- Carries the compressed-air units of a robot cell on the back of a corner column, in the open.
- The column's skin is 2 mm steel, 200 wide. Four of its M5 screws can also hold the plate. From the middle of the lower pair they stand at ±76 across, at heights 0 and 366. Their threads are in 5 mm brackets right behind the skin, which ends at height 392.
- Units, all on M4 screws through 2 mm ears: a shut-off valve (30 wide, screws 96 apart upright), a filter regulator (screws 60 apart across, bowl hanging 116 below them), and two valves (22 wide, screws 96 apart upright). A clip holds the outgoing lines.
- Units weigh 0.8 kg in all; add the tug of a hose.
- Build rate: 40 a year.

The column's own skin is too thin to tap: 2 mm holds fewer than three M4 threads. A separate plate gives the units real threads and lets the whole air set be built on the bench.

It is galvanised steel, 5 thick, laser cut, then drilled and tapped in a jig. An M4 × 6 screw through a 2 mm ear reaches 4 deep and ends 1 short of the column. An M5 × 12 passes plate and skin and fills the bracket's 5 mm thread.

The plate is 176 by 390, which puts its edges 12 mm from the centres of the four 6.6 holes. Nine M4 holes place the units: the shut-off valve low at one side, the regulator beside it with its bowl free to hang, the valves above, and the clip at the edge. Both faces are chamfered 0.5 round the outline, since hands work here.

The part in FreeCAD (millimetres):

```python
"""Air plate."""

import FreeCAD as App
import Part
from FreeCAD import Vector

LEAD_IN = 0.5  # chamfer round the plate's two faces
FRAME_HOLE = 6.6  # for M5 into the welded frame
COLUMN_SCREW_PITCH = 366
COLUMN_SCREW_X = 76
EAR = (16, 2)
UNIT_SCREW_D = 4


def pos(x, y, angle=0):
    return App.Placement(Vector(x, y, 0), App.Rotation(Vector(0, 0, 1), angle))


def ear_bolts(places, size):
    return [at.multVec(Vector(0, s * (size[1] + EAR[0]) / 2, 0)) for at in places for s in (-1, 1)]


AIR_PLATE, AIR_PLATE_T = (176, COLUMN_SCREW_PITCH + 24), 5  # its units' screws end 1 short of the column
AIR_BOLTS = [Vector(s * COLUMN_SCREW_X, y, 0) for y in (0, COLUMN_SCREW_PITCH) for s in (-1, 1)]
SHUT_OFF, REGULATOR, VALVE = (30, 80, 36), (44, 44, 48), (22, 80, 36)
SHUT_OFF_PLACE, REGULATOR_PLACE, VALVE_PLACES = pos(-66, 90), pos(0, 150, 90), [pos(x, 285) for x in (-25, 15)]
SHUT_OFF_BOLTS, REGULATOR_BOLTS = ear_bolts([SHUT_OFF_PLACE], SHUT_OFF), ear_bolts([REGULATOR_PLACE], REGULATOR)
VALVE_BOLTS = ear_bolts(VALVE_PLACES, VALVE)
AIR_CLIP = [Vector(62, 215, 0)]
AIR_UNITS = SHUT_OFF_BOLTS + REGULATOR_BOLTS + VALVE_BOLTS + AIR_CLIP


def through_holes(d, seats):
    return [Part.makeCylinder(d / 2, AIR_PLATE_T + 2, seat - Vector(0, 0, AIR_PLATE_T + 1)) for seat in seats]


def air_plate_sheet():
    width, height = AIR_PLATE
    corner = Vector(-width / 2, (COLUMN_SCREW_PITCH - height) / 2, -AIR_PLATE_T)
    sheet = Part.makeBox(width, height, AIR_PLATE_T, corner)
    upright = [e for e in sheet.Edges if abs(e.CenterOfMass.z + AIR_PLATE_T / 2) < 0.01]
    return sheet.makeFillet(6, upright)


plate = air_plate_sheet()
rims = [e for e in plate.Edges if abs(e.CenterOfMass.z + AIR_PLATE_T / 2) > 1]
plate = plate.makeChamfer(LEAD_IN, rims)
plate = plate.cut(through_holes(FRAME_HOLE, AIR_BOLTS))
# Tapped holes, drawn at the major diameter
plate = plate.cut(through_holes(UNIT_SCREW_D, AIR_UNITS))

result = plate
Part.show(result)
```
